A 33.7 mm steel post, carrying the deck of a small vehicle, stands in a fixed steel socket of 40 mm outside and 34 mm bore. One removable pin has to lock the post against lifting and turning, and pull out the 0.3 mm of play between them. Both have an 8.2 mm hole in their front walls, on one line. The post's bore is 19 mm, and its far wall is tapped M8 on that line; the socket's far wall is plain. Head and tool must work from the front between a cover 15 mm below the pin's axis and a plate 18 mm above it. This gap opens at the deck's front edge, 300 mm ahead of the socket. A sideways push at the deck's edge twists the post with 64 N m. The pin is removed at each service. Five a year.

Screwing the pin into the post's far wall, while its head bears on the socket, pulls the post forward until the play is gone. So the pin is really a long shouldered screw.

From the socket's front face the tapped wall lies at about 29.5 to 37 mm. A 36 mm shank uses some 6 mm of that thread and stops 1 mm short of the socket's far wall. Only the last 14 mm is threaded. The plain 8 mm shank sits where socket and post would shear it: 64 / 0.0185 = 3,460 N, or 69 MPa, which C45 takes without hardening.

The head is 14 mm in diameter and 20 mm long. Its outer 8 mm is milled to a 12 mm hexagon, whose corners just fit within the round. That holds the tool 12 mm clear of the socket. A flat spanner has no room to swing in the 33 mm between cover and plate, so the pin takes a 12 mm socket spanner from the front. Some 17 mm across, it clears the cover by 6 mm. It needs about 350 mm of extension, and a magnet to carry the pin in and out. The pin is turned from bar and its head alone is painted red, so that it is found at once and the thread stays clean.

The model, in build123d:

```python
"""Post pin."""

import math
from collections import namedtuple
from build123d import *

Turned = namedtuple("Turned", "outer bore grooves bevel", defaults=((), (), 0.5))


def polar(radius, angle):
    return radius * math.cos(math.radians(angle)), radius * math.sin(math.radians(angle))


def ring(radius, count, first=0):
    return [polar(radius, first + 360 * k / count) for k in range(count)]


PIN_L, PIN_HEAD_L, PIN_HEX, PIN_HEX_L = 36, 20, 12, 8
POST_PIN = Turned([(14, -PIN_HEAD_L), (14, 0), (8, 0), (8, PIN_L)])


def outline(corners, grow=0):
    """A face within corners (x, y, radius), listed anticlockwise; grow moves all sides outward, or each by its own amount."""
    count = len(corners)
    grow = grow if isinstance(grow, list) else [grow] * count
    points = [Vector(c[0], c[1]) for c in corners]
    ways = [(points[(k + 1) % count] - points[k]).normalized() for k in range(count)]
    bends = []
    for k, corner in enumerate(corners):
        before, after = ways[k - 1], ways[k]
        sine = before.cross(after).Z
        tip = points[k] + (before * grow[k] - after * grow[k - 1]) / sine
        radius = corner[2] + math.copysign(1, sine) * (grow[k - 1] + grow[k]) / 2 if len(corner) > 2 and corner[2] else 0
        half = abs(math.atan2(sine, before.dot(after))) / 2
        reach, inward = radius * math.tan(half), (after - before).normalized()
        bends.append((tip - before * reach, tip + inward * (radius / math.cos(half) - radius), tip + after * reach))
    edges = []
    for k, (start, middle, end) in enumerate(bends):
        if (end - start).length > 1e-6:
            edges.append(Edge.make_three_point_arc(start, middle, end))
        if (bends[(k + 1) % count][0] - end).length > 1e-6:
            edges.append(Edge.make_line(end, bends[(k + 1) % count][0]))
    face = Face(Wire(edges))
    return face if face.normal_at().Z > 0 else -face


def oblong(x0, x1, y0, y1, radius=0):
    return outline([(x0, y0, radius), (x1, y0, radius), (x1, y1, radius), (x0, y1, radius)])


def half_section(shape):
    """The corners (r, z) of a turned piece, anticlockwise from the foot of its outside, with its square outer corners chamfered."""
    inside = shape.bore or [(0, shape.outer[0][1], 0), (0, shape.outer[-1][1], 0)]
    corners = [*shape.outer, *reversed(inside)]
    points = [Vector(c[0] / 2, c[1]) for c in corners]
    section = []
    for k, point in enumerate(points):
        before, after = point - points[k - 1], points[(k + 1) % len(points)] - point
        bevel = min(shape.bevel, 0.4 * before.length, 0.4 * after.length)
        if len(corners[k]) == 2 and before.normalized().cross(after.normalized()).Z > 0.99:
            section += [point - before.normalized() * bevel, point + after.normalized() * bevel]
        else:
            section.append(point)
    return [(p.X, p.Y) for p in section]


def turned(shape):
    with BuildPart() as blank:
        with BuildSketch(Plane.XZ):
            Polygon(*half_section(shape), align=None)
            for d, start, end in shape.grooves:
                add(oblong(d / 2, 100, start, end), mode=Mode.SUBTRACT)
        revolve(axis=Axis.Z)
    return blank.part


def hexagon_face(flats):
    """Its flats look along x."""
    return outline(ring(flats / math.sqrt(3), 6, 30))


def round_a_hexagon(flats):
    """What the mill takes off round a hexagon."""
    return oblong(-flats, flats, -flats, flats) - hexagon_face(flats)


with BuildPart() as pin:
    add(turned(POST_PIN))
    with BuildSketch(Plane.XY.offset(-PIN_HEAD_L)):
        add(round_a_hexagon(PIN_HEX))
    extrude(amount=PIN_HEX_L, mode=Mode.SUBTRACT)

result = pin.part
```
